Inside a toy drone, one piece guides the battery pack and carries the flight board over it. Datum: body centre, ground z = 0, tail toward +x; mm.

- Stands on four bosses at (-1, ±20.2) and (27, ±20.2), tops at z = 13, for 1.4 screws.
- The pack slides in from the tail. It is 33 wide, z = 12.5 to 24.8, and stops with its nose at x = -9.2.
- A power plug, 6 long, 10 wide and 5 high, ends at x = -9.2, centred at z = 18.6. Its two blades reach on to x = -4.7, into a socket in the pack's nose. Its ears have holes at (-12.4, ±7.2) and upper faces at z = 21.1.
- The board rests on four rubber mounts at (±28.5, ±13.5), 5.8 high with 3 mm bores. Screws hold them from above.
- Supply leads rise to the board at x = -19.5.
- The pack may be pushed in hard by hand; the plug must not take that push.
- Room: x = -45 to 47, y = ±23, less four upright screw tubes, 6.6 across, at (±40, ±20.2).
- 100,000 a year.

The pack needs a roof and two sides, and the board needs a floor, so one inverted channel serves both. I mould it in ABS with walls of about 1 mm; its core draws out downward. The deck's underside is at z = 25, which leaves the pack 0.2 mm.

A loose bay is easy to enter, but power contacts must meet squarely. So the mouth flares and a ramp rises 3.5 mm in front of the deck, and only the last stretch has pads, 0.1 mm from each side of the pack at z = 18.6, where it is widest. Its nose then stops on a cross wall beside the plug. A rib behind the plug backs it up.

With its face at x = -9.2, the plug would take a hard push first. Wall and nose both taper for their moulds, and at z = 18.6, where the nose stands out furthest, the wall's face is at x = -9.24, 0.04 mm behind that. So the plug's two bosses and the rib behind it stand 0.3 mm nearer the drone's nose than the brief's place for the plug. Its ear holes come to x = -12.7 and its face to x = -9.5, 0.26 mm behind the wall's. I ask the designer who places the plug to move it by the same 0.3 mm; its blades then end at x = -5.0, still 4.2 mm inside the pack's nose. The plug's slot in the wall is 10.2 mm wide at the top, since 10.0 mm would leave the plug no play.

Posts for the mounts are 5.8 mm high, so a screw head seats on the post and doesn't crush the rubber. Six windows in the deck pass leads and air, and arches open the side walls where nothing bears on them. Both save weight.

The model, in FreeCAD:

```python
"""Battery tray."""

import math
import FreeCAD as App
import Part
from FreeCAD import Vector

SEAM_Z = 25  # underside of the deck
WALL, THIN = 1.2, 1.0  # thickness of the plug's ears; of the tray's feet
CORNER_R, ROOT_R = 0.5, 0.4  # inside corners between walls, and the roots of ribs and bosses
DRAFT = 0.7
RING_DRAFT = 1
GAP = 0.2  # between mouldings that pass each other
PLAY = 0.1  # between mouldings that seat in each other
SMALL_PILOT = 1.1
SMALL_CLEAR = 1.6
SMALL_BOSS = 3.2
SMALL_SCREW_L = 5
PACK_X = (-9.2, 82)
PACK_W = 33
PACK_Z = (12.5, 18.6, 24.8)
CONTACT = (6, 10, 5)
PLUG_EAR_X = -3.2
PLUG_EAR_Y = 7.2
PLUG_BACK = 0.3  # the plug's face lies this far behind the pack's nose, so that the cross wall takes the push
TRAY_RAMP = (11, 3.5, 20)  # leads the pack's nose under the deck: length, rise, width
TRAY_GUIDE_X, TRAY_ARCH_Z = (-7.5, 0, 4), 22  # tapered pads centre the nose before the blades meet the socket
TRAY_X, TRAY_FOOT_Z, TRAY_SCREW_X, TRAY_SCREW_Y = (-33, 35), 13, (-1, 27), 20.2
DECK_Z = SEAM_Z + 1.1
MOUNT_X = 28.5
MOUNT_Y = 13.5
MOUNT_POST_D = 3
MOUNT_FOOT = 3.6
MOUNT_HEAD = 1.4
BOARD = (66, 36, 0.8)
BOARD_Z = DECK_Z + MOUNT_FOOT
BOARD_TOP = BOARD_Z + BOARD[2]
MOUNT_TOP = BOARD_TOP + MOUNT_HEAD


def slope(degrees):
    return math.tan(math.radians(degrees))


def mirrored(x, y):
    return [(i * x, j * y) for i in (-1, 1) for j in (-1, 1)]


def pin(d, z0, z1, draft=0.0, at=(0, 0)):
    """A boss or hole that is d across at z0, and narrows toward z1 by its draft."""
    height = abs(z1 - z0)
    base, axis = Vector(*at, z0), Vector(0, 0, math.copysign(1, z1 - z0))
    if draft:
        return Part.makeCone(d / 2, d / 2 - height * slope(draft), height, base, axis)
    return Part.makeCylinder(d / 2, height, base, axis)


def inset_polygon(points, by):
    """The corners of a polygon, with each side moved inward."""
    corners, out = [Vector(x, y, 0) for x, y in points], []
    sense = math.copysign(1, sum(a.cross(b).z for a, b in zip(corners, corners[1:] + corners[:1])))
    for k, p in enumerate(corners):
        sides = (p - corners[k - 1], corners[(k + 1) % len(corners)] - p)
        a, b = [Vector(0, 0, sense).cross(v.normalize()) for v in sides]
        out.append(p + (a + b) * (by / (1 + a.dot(b))))
    return [(p.x, p.y) for p in out]


def prism(points, z0, z1, draft=DRAFT):
    """A pad or pocket with that outline at z0, which narrows toward z1 by its draft."""
    far = inset_polygon(points, abs(z1 - z0) * slope(draft))
    rings = [[Vector(x, y, z) for x, y in ring] for ring, z in ((points, z0), (far, z1))]
    return Part.makeLoft([Part.makePolygon(ring + ring[:1]) for ring in rings], True, True)


def block(x0, x1, y0, y1, z0, z1, draft=0.0):
    return prism([(x0, y0), (x1, y0), (x1, y1), (x0, y1)], z0, z1, draft)


def slab(profile, y0, y1):
    """An (x, z) outline drawn across from y0 to y1."""
    points = [Vector(x, y0, z) for x, z in profile]
    return Part.Face(Part.makePolygon(points + points[:1])).extrude(Vector(0, y1 - y0, 0))


def slot(length, width, z0, z1, x):
    """A round-ended bar that lies along y."""
    r = width / 2
    y = length / 2 - r
    a, b, c, d = [Vector(x + i * r, j * y, z0) for i, j in ((1, -1), (1, 1), (-1, 1), (-1, -1))]
    outline = Part.Wire([
        Part.LineSegment(a, b).toShape(),
        Part.Arc(b, Vector(x, y + r, z0), c).toShape(),
        Part.LineSegment(c, d).toShape(),
        Part.Arc(d, Vector(x, -y - r, z0), a).toShape(),
    ])
    return Part.Face(outline).extrude(Vector(0, 0, z1 - z0))


def plug_boss(x, y, z0, z1):
    """A round boss with an arm that ties it to the bulkhead."""
    outlines = []
    for z in (z0, z1):
        grow = abs(z - z0) * slope(DRAFT)
        r, end = (SMALL_BOSS + 0.6) / 2 + grow, x - PLUG_EAR_X - 0.5 + grow
        a, b, c, d = Vector(x, y - r, z), Vector(end, y - r, z), Vector(end, y + r, z), Vector(x, y + r, z)
        outlines.append(Part.Wire([
            Part.LineSegment(a, b).toShape(),
            Part.LineSegment(b, c).toShape(),
            Part.LineSegment(c, d).toShape(),
            Part.Arc(d, Vector(x - r, y, z), a).toShape(),
        ]))
    return Part.makeLoft(outlines, True, True)


def rounded(solid, radius, where):
    """With its corners rounded. Those that stand out on a pocket become the inside radii of the piece that it is cut from."""
    return solid.makeFillet(radius, [edge for edge in solid.Edges if where(edge)])


def level_at(z):
    return lambda edge: abs(edge.CenterOfMass.z - z) < 0.01


TRAY_SCREWS = [(x, s * TRAY_SCREW_Y) for x in TRAY_SCREW_X for s in (-1, 1)]
TRAY_BAY = PACK_W / 2 + GAP  # half width
PLUG_SCREWS = [(PACK_X[0] - PLUG_BACK + PLUG_EAR_X, s * PLUG_EAR_Y) for s in (-1, 1)]
PLUG_TOP = PACK_Z[1] + CONTACT[2] / 2


def tray_arches():
    """The tray's walls are open ahead of the pack and between its feet."""
    spans = ((TRAY_X[0] + 5, PACK_X[0] - 4), (TRAY_GUIDE_X[2] + 1, TRAY_SCREW_X[1] - 4))
    return [rounded(block(*span, -PACK_W, PACK_W, TRAY_FOOT_Z - 1, TRAY_ARCH_Z, 5), 2, lambda edge: level_at(TRAY_ARCH_Z)(edge) and edge.Length > PACK_W) for span in spans]


(length, w, h), (ramp_l, ramp_rise, ramp_w), mouth = CONTACT, TRAY_RAMP, TRAY_X[1]
stop, behind = PACK_X[0] - 0.02, PACK_X[0] - PLUG_BACK - length - 0.05

tray = rounded(block(*TRAY_X, -TRAY_BAY - 1.15, TRAY_BAY + 1.15, TRAY_FOOT_Z, DECK_Z, 0.55), CORNER_R + THIN, lambda edge: level_at(DECK_Z)(edge) and edge.Length > PACK_W + 5)
feet = [slot(2 * TRAY_SCREW_Y + 4, 4.4, TRAY_FOOT_Z, TRAY_FOOT_Z + THIN, x) for x in TRAY_SCREW_X]
ramp = slab([(mouth - 1, SEAM_Z), (mouth, SEAM_Z), (mouth + ramp_l, SEAM_Z + ramp_rise), (mouth + ramp_l, DECK_Z + ramp_rise), (mouth, DECK_Z), (mouth - 1, DECK_Z)], -ramp_w / 2, ramp_w / 2)
tray = tray.fuse(feet + [ramp]).removeSplitter()

(pad, knee, toe), bay, guide = TRAY_GUIDE_X, TRAY_BAY + 0.12, PACK_W / 2 + 0.15
half = [(TRAY_X[0] - 1, bay), (mouth - 1.5, bay), (mouth + 1, bay + 0.7)]  # its mouth flares
room = prism([*half, *((x, -y) for x, y in half[::-1])], TRAY_FOOT_Z, SEAM_Z, 0.55)
room = rounded(room, CORNER_R, lambda edge: level_at(SEAM_Z)(edge) and abs(edge.CenterOfMass.y) > 1)
tray = tray.cut([room] + tray_arches()).removeSplitter()

guides = [prism([(pad, s * guide), (knee, s * guide), (toe, s * (bay + 0.3)), (pad, s * (bay + 0.3))], TRAY_FOOT_Z, SEAM_Z + 0.5, -0.55) for s in (-1, 1)]
bulkhead = block(stop - 1.2, stop + 0.05, -TRAY_BAY - 0.6, TRAY_BAY + 0.6, SEAM_Z + 0.5, PACK_Z[1] - h / 2, 0.55)
bulkhead = bulkhead.cut(block(-100, 100, -w / 2 - PLAY, w / 2 + PLAY, PLUG_TOP, PACK_Z[0], -0.55))
tray = tray.fuse(guides + [bulkhead]).removeSplitter()
tray = rounded(tray, ROOT_R, lambda edge: level_at(SEAM_Z)(edge) and edge.Length > PACK_W - 2 and abs(edge.CenterOfMass.x - stop) < 2)

ribs = [block(behind - 5, behind, -0.55, 0.55, PACK_Z[1] - 1, SEAM_Z + 0.5, -0.55)]  # backs the plug up when the contacts are pushed together
holes = []
for at in PLUG_SCREWS:
    ribs.append(plug_boss(*at, PLUG_TOP, SEAM_Z + 0.5))
    holes.append(pin(SMALL_PILOT, PLUG_TOP, PLUG_TOP - WALL + SMALL_SCREW_L + 0.5, at=at))
for at in mirrored(MOUNT_X, MOUNT_Y):
    ribs.append(pin(MOUNT_POST_D - PLAY, MOUNT_TOP, DECK_Z - 0.5, -RING_DRAFT, at))
    holes.append(pin(SMALL_PILOT, MOUNT_TOP, DECK_Z + 0.2, at=at))
for x, window in ((-20.5, 10), (-0.5, 14), (16.5, 14)):  # windows for the supply leads and for air
    for y in (-7, 7):
        opening = Part.makeBox(window, 12, 2, Vector(x - window / 2, y - 6, SEAM_Z))
        holes.append(rounded(opening, 1.5, level_at(SEAM_Z + 1)))
for at in TRAY_SCREWS:
    holes.append(pin(SMALL_CLEAR, TRAY_FOOT_Z, TRAY_FOOT_Z + 2, at=at))
tray = tray.fuse(ribs).removeSplitter()
tray = tray.cut(holes).removeSplitter()

result = tray
Part.show(result)
```
